Inside the hollow shoulder cap of a robot, the cable bundle must be anchored before it drops to the turning arm. A signal lamp's plug pair needs a fixed place beside it.

Datum: midway between two bosses in the cap. x points to where the bundle enters, and the bundle runs along x over the datum.

- Bosses: M3 threads at y = ±13 mm, their faces 5 mm above the cap's floor.
- Bundle 13 mm across. The arm's turning drags and twists it.
- Plug pair about 7 mm thick, lying along x. The lamp's lead must be held apart from the bundle.
- Cable ties hold both, and must not slip off or be cut.
- The cap's wall is 31 mm to the side at x = 13 mm, and 38 mm at x = −27 mm.
- Indoors; 1,000 a year.

Two anchors are needed side by side, and both can lie in one flat plate, so a single laser-cut piece of 2 mm steel does the job without a bend. The bosses hold it 5 mm off the floor, which is room to pass a tie underneath.

A bar 7.5 mm wide joins the two screws. From its middle an 8 mm tongue runs under the bundle. Its end widens to 12 mm, so a tie 9 mm from the screws can't slip off.

For the lamp, the bar runs on to a wing at y = −25 mm, parallel to the bundle. The plug pair rests along it, and the lamp's lead is tied near the far end, at x = −20 mm. That end has a 12 mm head too. The wing's edge is at 28.75 mm and its head at 31 mm, inside the sloping wall.

The plate is tumbled until its edges are smooth, since ties and wires bear on them, then zinc plated.

CAD program (CadQuery, mm):

```python
"""Cap tie bar."""

import cadquery as cq

CLEAR = {2: 2.4, 3: 3.4, 4: 4.5, 5: 5.5, 6: 6.6, 8: 9}

TIE_BAR = (7.5, 2)
TIE_BAR_PITCH = 26
TIE_AT = 9
LAMP_PLUG_Y = -25
LAMP_TIE = -20


def block(x0, x1, y0, y1, z0, z1):
    return cq.Workplane("XY", origin=(x0, y0, z0)).box(x1 - x0, y1 - y0, z1 - z0, centered=False)


def oblong(x0, x1, y0, y1, r):
    return block(x0, x1, y0, y1, 0, TIE_BAR[1]).edges("|Z").fillet(r)


def slot(x0, x1, y, width):
    return (
        cq.Workplane("XY")
        .center((x0 + x1) / 2, y)
        .slot2D(x1 - x0 + width, width)
        .extrude(TIE_BAR[1])
    )


def make_tie_bar():
    half = TIE_BAR_PITCH / 2
    return (
        cq.Workplane("XY")
        .slot2D(TIE_BAR_PITCH + TIE_BAR[0], TIE_BAR[0], 90)
        .extrude(TIE_BAR[1])
        .union(block(0, TIE_AT + 4, -4, 4, 0, TIE_BAR[1]))  # a tongue with a head, for the cable tie
        .union(oblong(TIE_AT + 3, TIE_AT + 6, -6, 6, 1))
        .union(block(-TIE_BAR[0] / 2, TIE_BAR[0] / 2, LAMP_PLUG_Y, -half, 0, TIE_BAR[1]))
        .union(slot(LAMP_TIE - 3, TIE_AT, LAMP_PLUG_Y, TIE_BAR[0]))
        .union(oblong(LAMP_TIE - 7, LAMP_TIE - 3, LAMP_PLUG_Y - 6, LAMP_PLUG_Y + 6, 1))
        .cut(
            cq.Workplane("XY")
            .pushPoints([(0, half), (0, -half)])
            .circle(CLEAR[3] / 2)
            .extrude(TIE_BAR[1])
        )
    )


result = make_tie_bar()
```
